- Ties the back of a reception robot's plastic chest shell to its frame, so that the shell does not give when someone hits the stop button.
- Datum: middle of the shoulder plate's top face; y to the rear, z up.
- Shoulder plate: 6 mm aluminium with two M5 threads at x ±20, y 64.
- Shell: 3 mm thick, slightly curved, its inner face about 126.3 mm behind the datum. Four 4.5 mm holes at x ±36, z 17 and 35.
- Once the shell is on, only its outside can be reached.
- The stop button is at z 76. Its body and nut hang inside, down to z 56, so stay below z 55.
- Design push on the button: 100 N, forwards.
- Dry indoors; 100 a year.

The shell's holes face backward and the frame's threads face up, so the part is an angle: one bend in 3 mm DC01 sheet, laser-cut and zinc-plated.

If the bracket takes the whole push alone, it bends with 100 × 76 = 7,600 N mm. At 88 mm width the upright sees 7,600/132 = 58 MPa, and the foot about 66 MPa across its two 5.5 mm holes. Both are well below yield.

Nobody can hold a nut inside the closed chest, so four M4 self-clinching nuts are pressed into the upright and the screws enter from outside. The sheet extends 8 mm past the nuts' centres at the sides and 7 mm above the upper ones, which puts the top at z 42, clear of the button.

The upright's outer face stands at about 125.7 mm. That leaves 0.6 mm to the shell at the screws, but under 0.1 mm at the sheet's upper corners, because the shell curves. The shell just slides on, and the screws then draw it in. To keep the corners from touching first, push the bracket forward by the 0.25 mm that the foot's 5.5 mm holes allow before tightening its screws; with the shell on, they are out of reach.

The part in CadQuery (millimetres):

```python
"""Back bracket."""

import cadquery as cq

BACK_SCREWS = (72, 18, 1254)
PLATE_Z = 1222
PLATE_T = 6
TOP_Z = PLATE_Z + PLATE_T
BACK_SHEET = 3
CLEARANCE = {2.5: 2.9, 3: 3.4, 4: 4.5, 5: 5.5, 6: 6.6}
CLINCH = {3: (4.2, 1.4, 6.3, 1.5), 4: (5.4, 2.2, 7.9, 2)}  # self-clinching nuts: hole, shank, body, height
BRACKET_SCREWS = (40, 64)  # the foot's two screws: distance apart, and from the middle of the shoulder plate
BACK_FACE = 125.755

t, y = BACK_SHEET, BACK_FACE
front = BRACKET_SCREWS[1] - 9
top = BACK_SCREWS[2] + BACK_SCREWS[1] / 2 + 7 - TOP_Z

# bent strip, with an inner radius of one thickness
bracket = (
    cq.Workplane("YZ")
    .moveTo(front, 0)
    .lineTo(y - 2 * t, 0)
    .tangentArcPoint((y, 2 * t), relative=False)
    .lineTo(y, top)
    .lineTo(y - t, top)
    .lineTo(y - t, 2 * t)
    .tangentArcPoint((y - 2 * t, t), relative=False)
    .lineTo(front, t)
    .close()
    .extrude(BACK_SCREWS[0] / 2 + 8, both=True)
)

# clinch nut holes in the upright
bracket = (
    bracket.copyWorkplane(cq.Workplane("XZ", origin=(0, y - t, BACK_SCREWS[2] - TOP_Z)))
    .rarray(BACK_SCREWS[0], BACK_SCREWS[1], 2, 2)
    .circle(CLINCH[4][0] / 2)
    .cutBlind(-t)
)

# screw holes in the foot
bracket = (
    bracket.copyWorkplane(cq.Workplane("XY", origin=(0, BRACKET_SCREWS[1], t)))
    .rarray(BRACKET_SCREWS[0], 1, 2, 1)
    .circle(CLEARANCE[5] / 2)
    .cutBlind(-t)
)

result = bracket
```
